- Holds an encoder magnet on the end of a motor shaft.
- The magnet is a disc, 6 mm across and 2.5 thick, magnetised across its diameter.
- Datum: the shaft's end face. The shaft is steel, 4.98 mm across, and free for 4 mm back from its end.
- The sensor's face is 4.5 mm beyond the shaft's end and wants about 1 mm of air to the magnet.
- A fixed plate surrounds the shaft with a 10.6 mm hole.
- 3,000 rpm, no load but its own weight; warm, closed housing beside a brake.
- One per product, 1,500 products yearly.

A steel holder, or a magnet set straight on the steel shaft, would draw field away from the sensor. Brass does not, and it turns quickly on a small lathe.

The cup is 7.8 mm across and 7 mm long, which leaves 1.4 mm all round in the plate's hole. One end is a 5.02 mm socket, 3.5 mm deep, for the shaft; the other is a 6.04 mm nest, 2.5 mm deep, for the magnet. Both fits leave a thin film for adhesive.

A 1 mm web between them keeps the magnet off the steel and sets its face 3.5 mm beyond the shaft's end, so the sensor has its 1 mm of air. A 4 mm hole in the web lets air out as the cup is pushed on. The socket stops 0.5 mm short of whatever sits further along the shaft.

The model, in CadQuery:

```python
"""Magnet cup. z = 0 is the socket's mouth; the shaft's end face lies at z = -3.5, and the magnet's outer face at z = -7."""

import cadquery as cq

SLIP = 0.02
BOND = 0.04
EDGE = 0.3
STUB_D = 5
CUP_D, CUP_GRIP, CUP_WEB, CUP_VENT, TARGET_D, TARGET_T = 7.8, 3.5, 1, 4, 6, 2.5
CUP_L = CUP_GRIP + CUP_WEB + TARGET_T

cup = (
    cq.Workplane("XY")
    .circle(CUP_D / 2)
    .extrude(-CUP_L)
    .edges("%CIRCLE")
    .chamfer(EDGE)
    .faces(">Z")
    .workplane()
    .cboreHole(CUP_VENT, STUB_D + SLIP, CUP_GRIP)
    .faces("<Z")
    .workplane()
    .hole(TARGET_D + BOND, TARGET_T)
)
cup = cup.faces(">Z").edges(cq.selectors.RadiusNthSelector(0)).chamfer(EDGE)
cup = cup.faces("<Z").edges(cq.selectors.RadiusNthSelector(0)).chamfer(EDGE)

result = cup
```
